This tube is the pressure wall of a forklift's single-acting lift cylinder, which works at up to 170 bar and is built 200 times a year. A 45 mm piston, 48 mm long, travels 520 mm in it; the piston's guide ring ends 37 mm above its lower face. Below, the piston rests on a base whose pilot enters the tube by 7 mm. Above, it stops against a screwed gland that reaches 44 mm into the tube. The gland has an M50 x 1.5 thread on its upper 18 mm and an O-ring 37 to 40 mm down. The stop takes 27 kN, and the rod side must breathe. Chain anchors pass 33 mm from the axis.

Bought honed tube in S355, 45 mm bore and 60 mm outside, already has the surface that the piston seal needs. Only its ends are turned, and the base is welded on.

- Length: 7 + 48 + 520 + 44 = 619 mm.
- The 7.5 mm wall sees 61 MPa at the bore under 170 bar (17 x 1,406 / 394), and stays 3 mm clear of the chain anchors.
- The thread runs 26 mm deep. The wall left there is 5 mm, or 864 mm², so the 27 kN stop load gives 31 MPa.
- A 6 mm taper leads from thread to bore, so that the O-ring isn't cut on its way in. It ends 32 mm below the mouth, above the O-ring's seat.
- A 3 mm vent hole lies 571 mm from the lower end. With the piston at the top, that is just under the gland and still above the guide ring, so neither seal nor ring crosses it in work. Both pass it once, when the piston goes in from the mouth, and the model leaves the hole's edge in the bore sharp: it must be rounded to about 0.5 mm and polished first, or it can nick the seal.

The model, in CadQuery:

```python
"""Cylinder barrel."""

import cadquery as cq

STROKE = 1040
BORE = 45
BARREL_D = 60
BASE_PILOT = 7
BARREL_L = 619
GLAND_THREAD = 50
GLAND_THREAD_L = 26
VENT_D = 3
CYLINDER_BARREL = [
    (BORE / 2, 0),
    (BARREL_D / 2, 0),
    (BARREL_D / 2, BARREL_L),
    (GLAND_THREAD / 2, BARREL_L),
    (GLAND_THREAD / 2, BARREL_L - GLAND_THREAD_L),
    (BORE / 2, BARREL_L - GLAND_THREAD_L - 6),
]
PISTON_L = 48
GLAND_L = BARREL_L - BASE_PILOT - PISTON_L - STROKE / 2

barrel = (
    cq.Workplane("XZ")
    .polyline(CYLINDER_BARREL)
    .close()
    .revolve(360, (0, 0, 0), (0, 1, 0))
)

vent = (
    cq.Workplane("XZ")
    .center(0, BARREL_L - GLAND_L - 4)
    .circle(VENT_D / 2)
    .extrude(-BARREL_D)
)

result = barrel.cut(vent)  # the rod side breathes here
```
